This bracket fixes a drone's landing leg under its hub. Datum: the point where the leg's axis meets the hub's flat underside.

- The leg leans 21° from vertical, foot outward. It is a 22 mm tube with a 0.8 mm wall, and its upper end lies 15.6 mm down the axis.
- A 3 mm hole crosses the tube fore and aft, 32 mm down the axis. It sets the leg's angle, so that the skid at its foot points straight ahead.
- Four vertical M4 bolts reach 7 mm below the underside, 15.7 mm inboard and 12.3 mm outboard, 12 mm to either side.
- Worst landing: 126 N upward at the skid, 484 mm down the leg and 295 mm ahead of or behind it.
- The leg must be replaceable.
- 40 a year, for outdoor use.

In the worst landing the leg brings about 42 N m into the bracket, so the tube is held over 33 mm of its length. A clamp grips it without play and still releases it; glue wouldn't. Two M3 screws close a 1 mm slit. The slit opens only the side with the screws, so the opposite wall stays whole.

Friction alone might let the skid swing out of line, so a 3 mm spring pin crosses sleeve and tube.

The socket ends in a step down to a 19 mm bore. The tube's end stops there, and the bore saves weight above it.

The head is a block 34 mm wide, cut off at 21° to lie flat on the hub. Its four M4 threads slant by the same angle and are 8.5 mm deep.

Milled from 6061: neck and socket from the end, head and slit from the side. The slanted holes are tapped in a jig.

CAD program (CadQuery, mm):

```python
"""Leg bracket."""

from math import cos, radians, sin, tan
import cadquery as cq

M3_CLEAR = 3.2
PITCH = {2: 0.4, 2.5: 0.45, 3: 0.5, 4: 0.7, 5: 0.8}
TAP_RUN = 1.5  # drilled beyond a blind thread
M4_DEEP = 8.5
CLAMP_PLAY = 0.1
LEAD_IN = 0.4
HUB_Z = 464.5
TUBE_D = 22
SLEEVE_D = 26
CROSS_PIN_D = 3
SKID_X = 305
CAP_D = 26
SPLAY = 21
LEG_TOP = (HUB_Z - CAP_D / 2) / cos(radians(SPLAY))
LEG_TOP_X = SKID_X - LEG_TOP * sin(radians(SPLAY))
LEG_FOOT = 9
LEG_L = 459
BRACKET_W, BRACKET_X, BRACKET_Z, BRACKET_LUG, BRACKET_SLIT = 34, (-24, 17), (-49, -19), 12, 1
BRACKET_CLAMP_SCREWS, BRACKET_PIN_Z = [(-17, -44), (-17, -33)], -32
LEG_BOLTS = [(x, y) for x in (116, 144) for y in (-12, 12)]

SOCKET_D = TUBE_D + CLAMP_PLAY


def keyhole(lugs, thickness, blend, height):
    """A clamp: the ring with a lug to one side or both."""
    root = (SLEEVE_D**2 / 4 - thickness**2 / 4) ** 0.5
    corners = cq.selectors.BoxSelector(
        (-root - 0.1, -thickness, -1), (root + 0.1, thickness, height + 1)
    )
    return (
        cq.Workplane("XY")
        .circle(SLEEVE_D / 2)
        .extrude(height)
        .union(
            cq.Workplane("XY")
            .center(sum(lugs) / 2, 0)
            .rect(lugs[1] - lugs[0], thickness)
            .extrude(height)
        )
        .edges("|Z")
        .edges(corners)
        .fillet(blend)
    )


def tapped(d, depth):
    """The cutter of a blind thread, hanging from the origin."""
    drill = d - PITCH[d]
    bottom = depth + TAP_RUN
    return (
        cq.Workplane("XZ")
        .polyline([
            (0, 0),
            (d / 2, 0),
            (d / 2, -depth),
            (drill / 2, -depth),
            (drill / 2, -bottom),
            (0, -bottom - 0.3 * drill),
        ])
        .close()
        .revolve(360, (0, 0), (0, 1))
        .val()
    )


BRACKET_BOLTS = [(x - LEG_TOP_X, y) for x, y in LEG_BOLTS]
BRACKET_FLOOR = LEG_FOOT + LEG_L - LEG_TOP
BRACKET_BORE, BRACKET_SECTION = 19, ((BRACKET_X[0] + 2, 0), BRACKET_LUG, 4.5)
BRACKET_SAW, BRACKET_SAW_AT = 63, (-33, -42)  # the slit opens the side of the screws only


def make_leg_bracket():
    """The origin is where the leg's axis meets the hub; z runs up that axis, 21° off vertical, and x points outboard."""
    (near, far), (low, neck), slope = BRACKET_X, BRACKET_Z, tan(radians(SPLAY))
    block = (
        cq.Workplane("XZ")
        .polyline([(near, neck), (far, neck), (far, -far * slope), (near, -near * slope)])
        .close()
        .extrude(BRACKET_W / 2, both=True)
    )
    clamp = keyhole(*BRACKET_SECTION, neck - low).translate((0, 0, low))

    socket = (
        cq.Workplane("XZ")
        .polyline([
            (0, low),
            (SOCKET_D / 2 + LEAD_IN, low),
            (SOCKET_D / 2, low + LEAD_IN),
            (SOCKET_D / 2, BRACKET_FLOOR),
            (BRACKET_BORE / 2, BRACKET_FLOOR),
            (BRACKET_BORE / 2, far),
            (0, far),
        ])
        .close()
        .revolve(360, (0, 0), (0, 1))
    )

    saw_x, saw_top = BRACKET_SAW_AT
    saw_bottom = low - BRACKET_SAW / 2
    slit = (
        cq.Workplane("XZ")
        .center(saw_x, (saw_top + saw_bottom) / 2)
        .slot2D(saw_top - saw_bottom + BRACKET_SAW, BRACKET_SAW, 90)
        .extrude(BRACKET_SLIT / 2, both=True)
    )

    cross_pin = (
        cq.Workplane("XZ")
        .center(0, BRACKET_PIN_Z)
        .circle(CROSS_PIN_D / 2)
        .extrude(SLEEVE_D, both=True)
    )

    lug_front = cq.Workplane("XZ", origin=(0, -BRACKET_LUG / 2, 0)).pushPoints(BRACKET_CLAMP_SCREWS)
    screws = lug_front.circle(3 / 2).extrude(-BRACKET_LUG)
    clearance = lug_front.circle(M3_CLEAR / 2).extrude(-BRACKET_LUG / 2)

    a = radians(SPLAY)
    top = cq.Plane(origin=(0, 0, 0), xDir=(cos(a), 0, -sin(a)), normal=(sin(a), 0, cos(a)))
    thread = tapped(4, M4_DEEP)
    bolts = (
        cq.Workplane(top)
        .pushPoints(BRACKET_BOLTS)
        .eachpoint(lambda place: thread.moved(place), useLocalCoordinates=True)
    )

    return (
        block.union(clamp)
        .cut(socket)
        .cut(slit)
        .cut(cross_pin)
        .cut(screws)
        .cut(clearance)
        .cut(bolts)
    )


result = make_leg_bracket()
```
